A laboratory analyzer takes mains through a snap-in C14 inlet. The inlet must be wired on the bench together with the power supply, so it is held by an inner partition and only looks through a window in the rear panel. Design what holds it.

- Partition: flat rear face, M4 threads 56 mm to each side of the inlet's middle.
- Rear panel: inner face 72.5 mm behind the partition's rear face, window 34 x 54.5 mm. The panel comes off without touching the inlet.
- Inlet: cut-out 27.5 wide x 47.5 mm high, snaps made for 1.5 mm sheet, flange 31 x 51.5 mm, body 25 mm deep with push-on tabs behind it.
- Load: the plug is pushed in and pulled out with up to 50 N.
- It must conduct to the earthed partition.
- 500 a year.

The inlet's snaps settle the sheet at 1.5 mm. A hat-shaped bracket in galvanised steel, laser cut with four bends, then gives face, legs and feet in one piece, and it earths through its screws.

The face stands 72 mm from the partition, 0.5 mm short of the rear panel, so the panel passes freely and the inlet's flange sits in the window. The face is 92 mm wide and 66 mm high. That leaves 9.25 mm of metal above and below the cut-out and 89 mm between the legs for tabs and wires. Top and bottom stay open for the wires to leave.

A 50 N push puts 25 N on each side of the cut-out, 30.75 mm from the leg: 25 x 30.75 = 769 N mm. The two 9.25 mm strips have 18.5 x 1.5² / 6 = 6.9 mm³, so the stress is 111 MPa, which mild steel carries. The feet turn outward 18 mm, where a screwdriver reaches them.

The model, in FreeCAD:

```python
"""Inlet bracket. Holds the mains inlet on the partition, so that no mains wire goes to a cover. Origin: between its feet, on the partition's rear face; here z points to the rear panel and y up."""

import FreeCAD as App
import Part
from FreeCAD import Vector

SIDES = (-1, 1)

CLEAR = {2.5: 2.9, 3: 3.4, 4: 4.5, 5: 5.5, 6: 6.6}
FRAME_T, SKIN_T = 2, 1.5  # steel sheet of the frame and of the covers
REAR_Y = 268  # outside of the rear panel
PARTITION_Y = 192
INLET_CUT = (27.5, 47.5)
INLET_Y, INLET_BRACKET, INLET_FOOT = REAR_Y - SKIN_T - 0.5, (92, 66), 18  # the bracket's face stands just inside the rear panel
INLET_SCREW_AT = [(side * (INLET_BRACKET[0] / 2 + 10), 0) for side in SIDES]


def bends(shape, corners):
    """Edges along y through the given (x, z) corners, on both sides of the bracket."""
    places = [Vector(side * x, 0, z) for x, z in corners for side in SIDES]
    return [e for e in shape.Edges if any(e.CenterOfMass.distanceToPoint(p) < 0.01 for p in places)]


(width, height), depth = INLET_BRACKET, INLET_Y - PARTITION_Y - FRAME_T
leg = [(width / 2 + INLET_FOOT, SKIN_T), (width / 2, SKIN_T), (width / 2, depth)]
other = [(width / 2 + INLET_FOOT, 0), (width / 2 - SKIN_T, 0), (width / 2 - SKIN_T, depth - SKIN_T)]

# Bent sheet; the inside radius is its thickness
section = leg + [(-x, z) for x, z in leg[::-1]] + [(-x, z) for x, z in other] + other[::-1]
points = [Vector(x, height / 2, z) for x, z in section]
bracket = Part.Face(Part.makePolygon(points + points[:1])).extrude(Vector(0, -height, 0))
bracket = bracket.makeFillet(SKIN_T, bends(bracket, [leg[1], other[2]]))
bracket = bracket.makeFillet(2 * SKIN_T, bends(bracket, [other[1], leg[2]]))

# Opening for the inlet
opening = Part.makeBox(*INLET_CUT, SKIN_T, Vector(-INLET_CUT[0] / 2, -INLET_CUT[1] / 2, depth - SKIN_T))
opening = opening.makeFillet(1, [e for e in opening.Edges if e.BoundBox.ZLength > SKIN_T / 2])

# Screw holes in the feet
holes = [Part.makeCylinder(CLEAR[4] / 2, SKIN_T, Vector(x, y, 0)) for x, y in INLET_SCREW_AT]

result = bracket.cut([opening] + holes)
Part.show(result)
```
